Four upright solenoids trip and close a circuit breaker by pushing pins down into its mechanism. They need a common platform, 1,500 a year.

The datum is midway between its two fixings, on its underside; positions are (right, rearward) in mm.

- Supports: two ledges from −7 to 7 rearward, with M4 threads at (±24, 0).
- Solenoids, 25 mm across, on top at (−42.3, −22), (−14.5, −22), (14.5, −22) and (42.3, −35). A 4 mm pin passes down through the middle of each. Two M3 × 8 screws from below, 8.5 in front of and behind the pin, enter threads 6 mm deep.
- Coil driver on top, with the same screws and threads at (±10, 0).
- Three leads, up to 4.4 mm thick, cross behind the solenoids near (−27, 13), at heights of 38, 48 and 58. Each must be held apart from the others.
- A solenoid kicks back with up to an estimated 60 N.

Every operation shakes it, 10,000 in all, at −20 to 60 °C.

One flat plate puts all four solenoids at their places over the mechanism, and they are fitted together. It is laser-cut from 3 mm S235, bent once and zinc-plated.

The thickness suits the screws: an M3 × 8 leaves 5 mm in the 6 mm thread and doesn't reach its bottom. It is also strong enough. The plate, 114 × 59 mm, juts forward from the two ledges, and the farthest solenoid stands 28 mm in front of them. If only half the width carries its kick, the bending stress is 60 × 28 / (57 × 3² / 6) = 20 MPa.

The holes for the push pins are 6 mm, so the 4 mm pins pass with 1 mm all round and can't rub on the deck.

From the rear edge a 13 mm wide strip is bent up as a post for the leads. It has three slots for cable ties, 10 mm apart, so each lead has its own tie. Being part of the plate, the post needs no screws that could shake loose.

CAD program (build123d, mm):

```python
"""Coil deck."""

from functools import cache
from math import atan2, cos, degrees, radians, sin
from build123d import *

def polar(centre, radius, angle):
    return (centre[0] + radius * cos(radians(angle)), centre[1] + radius * sin(radians(angle)))


def heading(a, b):
    return degrees(atan2(b[1] - a[1], b[0] - a[0]))


def shifted(point, du, dv):
    return (point[0] + du, point[1] + dv)


SIDES = (-1, 1)
END_PLAY = 0.3
CLEAR = {2.9: 3.2, 3: 3.4, 4: 4.5, 4.2: 4.5, 4.8: 5.5, 5: 5.5, 6: 6.6, 6.3: 7, 8: 9}
TIE_SLOT, TIE_BAR, TIE_TAB = (5, 3), 7, 13  # a slot for a cable tie, the bar beside it, and the width of a tab that has both
TIE_STEP = (TIE_BAR + TIE_SLOT[1]) / 2
PLATE_T = 4
FRAME_HALF = 36
FRAME_OUT = FRAME_HALF + PLATE_T
OPEN_LATCH = (25, 247)
CLOSE_LATCH = (12, 235)
LATCH_TAIL = 18
OUTER_X = FRAME_OUT + END_PLAY  # just outside the mechanism's frame, where the outer solenoids' pins pass
OUTER_MID = OUTER_X + PLATE_T / 2
RELEASES_X = 14.5
CLOSE_LEVERS_X = (32, OUTER_MID)
DECK_Z, DECK_T, DECK_SCREW = 272, 3, (24, 65)
COIL_SCREW = 8.5
PUSH_PIN = 4
COILS = {"opening coil": (-OUTER_MID, OPEN_LATCH), "undervoltage release": (-RELEASES_X, OPEN_LATCH),
         "trip actuator": (RELEASES_X, OPEN_LATCH), "closing coil": (CLOSE_LEVERS_X[1], CLOSE_LATCH)}
DRIVER_AT = (0, DECK_SCREW[1])
DRIVER_HOLES = [(s * 10, 0) for s in SIDES]


class Datum:
    """Sketch planes on which the product's y and z hold, for a piece whose origin lies at this point."""

    def __init__(self, origin=(0, 0)):
        self.y, self.z = origin

    def side(self, x):
        """(y, z), extrudes to the right."""
        return Plane((x, -self.y, -self.z), (0, 1, 0), (1, 0, 0))

    def front(self, y):
        """(x, z), extrudes to the front."""
        return Plane((0, y - self.y, -self.z), (1, 0, 0), (0, -1, 0))

    def back(self, y):
        """(-x, z), extrudes to the rear."""
        return Plane((0, y - self.y, -self.z), (-1, 0, 0), (0, 1, 0))

    def level(self, z):
        """(x, y), extrudes upward."""
        return Plane((0, -self.y, z - self.z), (1, 0, 0), (0, 0, 1))


CUT = Mode.SUBTRACT


def span(u0, u1, v0, v1, mode=Mode.ADD, r=0):
    panes([((u0 + u1) / 2, (v0 + v1) / 2)], abs(u1 - u0), abs(v1 - v0), mode, r)


def panes(centres, width, height, mode=Mode.ADD, r=0):
    with Locations(*centres):
        RectangleRounded(width, height, r, mode=mode) if r else Rectangle(width, height, mode=mode)


def discs(centres, d, mode=Mode.ADD):
    with Locations(*centres):
        Circle(d / 2, mode=mode)


def holes(centres, d):
    discs(centres, d, CUT)


def polygon_face(points):
    area = sum(a[0] * b[1] - b[0] * a[1] for a, b in zip(points, [*points[1:], points[0]]))
    return Face(Wire.make_polygon(points if area > 0 else points[::-1]))


def strip(points, t, r=None):
    """The section of a bent sheet along its middle line, with inside radius r (one thickness if left out)."""
    ways = [heading(a, b) for a, b in zip(points, points[1:])]
    left, right, bends = [], [], []
    for point, before, after in zip(points, ways[:1] + ways, ways + ways[-1:]):
        turn = (after - before + 180) % 360 - 180
        for hand, edge in ((1, left), (-1, right)):
            edge.append(polar(point, hand * t / 2 / cos(radians(turn / 2)), before + turn / 2 + 90))
            if turn:
                bends.append((edge[-1], (r or t) + (t if hand * turn < 0 else 0)))
    face = polygon_face(right + left[::-1])
    for corner, radius in bends:
        face = face.fillet_2d(radius, [face.vertices().sort_by_distance((*corner, 0))[0]])
    add(face)


DECK_DATUM = (DECK_SCREW[1], DECK_Z)
COILS_AT = [(x, latch[0] + LATCH_TAIL) for x, latch in COILS.values()]
COIL_HOLES = [(0, s * COIL_SCREW) for s in SIDES]
COIL_SCREWS = [shifted(p, *hole) for p in COILS_AT for hole in COIL_HOLES]
DRIVER_SCREWS = [shifted(DRIVER_AT, *hole) for hole in DRIVER_HOLES]
DECK_REAR, POST_X, POST_Y, POST_BARS_Z = 73, -27, 78, (310, 320, 330)  # a post behind the coils, to which three leads are tied


@cache
def make_coil_deck():
    at, mid = Datum(DECK_DATUM), DECK_Z + DECK_T / 2
    with BuildPart() as deck:
        with BuildSketch(at.level(DECK_Z)):
            span(-57, 57, 14, DECK_REAR, r=3)
            holes(COILS_AT, PUSH_PIN + 2)
            holes(COIL_SCREWS + DRIVER_SCREWS, CLEAR[3])
            holes([(s * DECK_SCREW[0], DECK_SCREW[1]) for s in SIDES], CLEAR[4])
        extrude(amount=DECK_T)
        with BuildSketch(at.side(POST_X)):
            strip([(DECK_REAR - 1, mid), (POST_Y, mid), (POST_Y, POST_BARS_Z[-1] + TIE_BAR / 2)], DECK_T)
        extrude(amount=TIE_TAB / 2, both=True)
        with BuildSketch(at.front(POST_Y)):
            panes([(POST_X, z - TIE_STEP) for z in POST_BARS_Z], *TIE_SLOT, r=0.5)
        extrude(amount=DECK_T, both=True, mode=CUT)
    return deck.part


result = make_coil_deck()
```
